- Holds a battery bay's power and signal sockets behind a bulkhead window, 90 x 50 mm, and lets them align with the incoming module's plug.
- Datum: x from the module's inner side, z from its mid-height. Window centre: x 71.
- It hangs on two 4.2 mm standoffs at x 16 and 126, under 12 mm washers, with 2.8 mm between bulkhead and washer. In a lower bay a fan plate's ear lies on the bulkhead beside it, with its corner at x 132, 11.4 mm below mid-height.
- Module: up to 0.8 mm out of place in height. Two guide posts at x 57.5, z ±16 lead it: tip 3 mm, shank 8.6 to 9 mm.
- Power socket block: x 41, screws at z ±21. Three 5.5 mm crimped tails at z 0 and ±11 pass to the rear, the outer two live at up to 205 V. Its mouths accept pins 0.65 mm off centre.
- Signal socket: x 79.5, z -0.4, screws 49 apart. Its solder tails, 36 x 5 mm over all, pass to the rear.
- Looms are tied behind.
- Push: up to 100 N. Flame-retardant.
- 8,000 a year.

Float comes first. The ears' holes are 7.4 mm on 4.2 mm standoffs, which gives 1.6 mm each way. The ears are 2.6 mm thick in a 2.8 mm gap, so they slide without rattling. In a lower bay, an outer ear with 4 mm corners would meet the fan plate's ear after 1.3 mm of drop. The ears' corners are therefore rounded to 7 mm, which clears it by at least 0.6 mm over the whole float.

A carrier may hang 1.6 mm low while its module rides 0.8 mm high, 2.4 mm apart. The funnels' 11.6 mm mouths catch a 3 mm tip up to 4.3 mm off. Their 9.2 mm bores then hold the post within 0.3 mm, inside the 0.65 mm that the sockets accept.

At 8,000 a year a mould pays, and it forms funnels, screw bosses and tie bridges in one shot. PC-ABS V0 shrinks evenly, so funnels and sockets keep their spacing. The 2 mm walls have 1° of draft.

The tub sets the sockets back from the window. Behind its floor, sleeves cover the live crimps.

If the power sockets took the whole push, the nearer ear would carry 100 x 85 / 110 = 77 N. That is 77 N x 8 mm / (22 x 2.6² / 6) = 25 MPa, which PC-ABS bears.

CAD program (CadQuery, mm):

```python
"""Connector carrier. A tub that floats behind the bulkhead's window; its floor is z = 0 and its funnels take the plug's posts.
x is the brief's x, y is the brief's z, and z here points forward, to the module."""

import cadquery as cq

SIDES = (1, -1)
MODULE_H = 62.4
TOP = MODULE_H / 2
DRAFT, ROOT_R = 1, 0.5
SHUT_OFF_DRAFT = 3
BOARD_T = 1.6
BOARD_STANDOFF = 30
BOARD_Z = BOARD_STANDOFF - TOP
EDGE_X = 79.5
EDGE_W = 37
EDGE_Z = BOARD_Z + BOARD_T / 2
PLUG_X, POLE_ZS, PLUG_SCREW_Z = 41, (11, 0, -11), 21
GUIDE_X = 57.5
GUIDE_Z = 16
GUIDE_D = 9
FUNNEL_D, FUNNEL_BORE, FUNNEL_MOUTH_D, FUNNEL_LEAD = 14, GUIDE_D + 0.2, 11.6, 3
TOWER_H = 17
BARREL_D = 5.5
SOCKET_TAIL = 12
SHROUD_D = 8.6
WINDOW_X, WINDOW_H = (26, 116), 50
CARRIER_DEPTH, CARRIER_WALL, CARRIER_EAR_T, CARRIER_EAR_XS, CARRIER_EAR_END, FLOAT = 17.6, 2, 2.6, (16, 126), 7.5, 3.2
CARRIER_EAR_W, CARRIER_BOSS_D, CARRIER_BOSS_L = 22, 6, 8
SIGNAL_HOLES = 49
ANCHOR_X, ANCHOR_Z, ANCHOR_SIZE, ANCHOR_EYE = 111, 14, (7, 4, 3), (4, 1.5)  # tie bridges on the carrier's back
PILOT_D = 2.3
STANDOFF_D = 4.2


def middle(pair):
    return (pair[0] + pair[1]) / 2


def span(pair):
    return pair[1] - pair[0]


ANCHORS = [(ANCHOR_X, s * ANCHOR_Z) for s in SIDES]
CARRIER_HOLES = [(PLUG_X, s * PLUG_SCREW_Z) for s in SIDES] + [(EDGE_X + s * SIGNAL_HOLES / 2, EDGE_Z) for s in SIDES]


def rounds(spots, d, z0, z1, end_d):
    """A cone at each spot, from d at z0 to end_d at z1."""
    cone = cq.Solid.makeCone(d / 2, end_d / 2, z1 - z0)
    return (
        cq.Workplane("XY", origin=(0, 0, z0))
        .pushPoints(spots)
        .eachpoint(lambda loc: cone.moved(loc), useLocalCoordinates=True)
    )


def pane(x, y, z, length, width, radius):
    """A rounded rectangle, centred on x and y at the height z."""
    outline = cq.Sketch().rect(length, width).vertices().fillet(radius)
    return cq.Workplane("XY", origin=(x, y, z)).placeSketch(outline)


def blend_roots(body, z):
    """Rounds the roots of the bosses, posts and ribs that stand on the faces at this height."""
    floors = body.faces("|Z").filter(lambda face: abs(face.Center().z - z) < 1e-3).vals()
    roots = [edge for floor in floors for wire in floor.innerWires() for edge in wire.Edges()]
    return body.newObject(roots).fillet(ROOT_R)


centre = middle(WINDOW_X)
carrier = (
    pane(centre, 0, CARRIER_DEPTH, span(WINDOW_X) + 2 * CARRIER_WALL, WINDOW_H + 1 + 2 * CARRIER_WALL, 2 + CARRIER_WALL)
    .extrude(-CARRIER_DEPTH - CARRIER_WALL, taper=DRAFT)
    .faces("<Z")
    .edges()
    .fillet(CARRIER_WALL)
)

ears = pane(
    centre, 0, CARRIER_DEPTH, span(CARRIER_EAR_XS) + 2 * CARRIER_EAR_END, CARRIER_EAR_W, 7
).extrude(-CARRIER_EAR_T)  # in a lower bay, their round corners float clear of the fan plate's ear
under_ears = CARRIER_DEPTH - CARRIER_EAR_T
carrier = (
    carrier.union(ears)
    .edges("|Y")
    .edges(
        cq.selectors.BoxSelector(
            (CARRIER_EAR_XS[0], -CARRIER_EAR_W / 2, under_ears - 0.5),
            (CARRIER_EAR_XS[1], CARRIER_EAR_W / 2, under_ears + 0.5),
        )
    )
    .fillet(ROOT_R)
)

cavity = (
    pane(centre, 0, CARRIER_DEPTH, span(WINDOW_X), WINDOW_H + 1, 2)
    .extrude(-CARRIER_DEPTH, taper=DRAFT)
    .faces("<Z")
    .edges()
    .fillet(ROOT_R)
)
carrier = carrier.cut(cavity)

funnels, tails = [(GUIDE_X, s * GUIDE_Z) for s in SIDES], [(PLUG_X, z) for z in POLE_ZS]
carrier = (
    carrier.union(rounds(funnels, FUNNEL_D, 0, TOWER_H, FUNNEL_D - 0.5))
    .union(rounds(CARRIER_HOLES, CARRIER_BOSS_D - 0.2, -CARRIER_BOSS_L, -CARRIER_WALL, CARRIER_BOSS_D))
    .union(rounds(tails, SHROUD_D - 0.3, -SOCKET_TAIL, -CARRIER_WALL, SHROUD_D))  # cover the live crimps
)
for x, y in ANCHORS:
    carrier = carrier.union(
        pane(x, y, -CARRIER_WALL, ANCHOR_SIZE[1], ANCHOR_SIZE[0], ROOT_R).extrude(-ANCHOR_SIZE[2], taper=SHUT_OFF_DRAFT)
    )
for z in (0, -CARRIER_WALL):
    carrier = blend_roots(carrier, z)

ear_holes = (
    cq.Workplane("XY", origin=(0, 0, CARRIER_DEPTH))
    .pushPoints([(x, 0) for x in CARRIER_EAR_XS])
    .circle((STANDOFF_D + FLOAT) / 2)
    .extrude(-CARRIER_EAR_T)
)
carrier = (
    carrier.cut(ear_holes)
    .cut(rounds(funnels, FUNNEL_BORE + 0.3, -CARRIER_WALL, TOWER_H - FUNNEL_LEAD, FUNNEL_BORE))
    .cut(rounds(funnels, FUNNEL_BORE, TOWER_H - FUNNEL_LEAD, TOWER_H, FUNNEL_MOUTH_D))
    .cut(rounds(CARRIER_HOLES, PILOT_D + 0.2, -CARRIER_BOSS_L, 0, PILOT_D))
    .cut(rounds(tails, BARREL_D + 0.55, -SOCKET_TAIL, -0.3, BARREL_D + 0.3))
    .cut(rounds(tails, BARREL_D + 0.3, -0.3, 0, BARREL_D + 0.9))
    .cut(pane(EDGE_X, EDGE_Z, 0, EDGE_W + 1, 6, 1).extrude(-CARRIER_WALL))
)

# The core that forms a tie bridge's eye comes through the carrier's floor.
eye_length, eye_height = ANCHOR_EYE
for x, y in ANCHORS:
    carrier = carrier.cut(
        pane(x, y, 0, ANCHOR_SIZE[1] + 5 * ROOT_R, eye_length, ROOT_R)
        .extrude(-CARRIER_WALL - eye_height, taper=SHUT_OFF_DRAFT)
    )

result = carrier
```
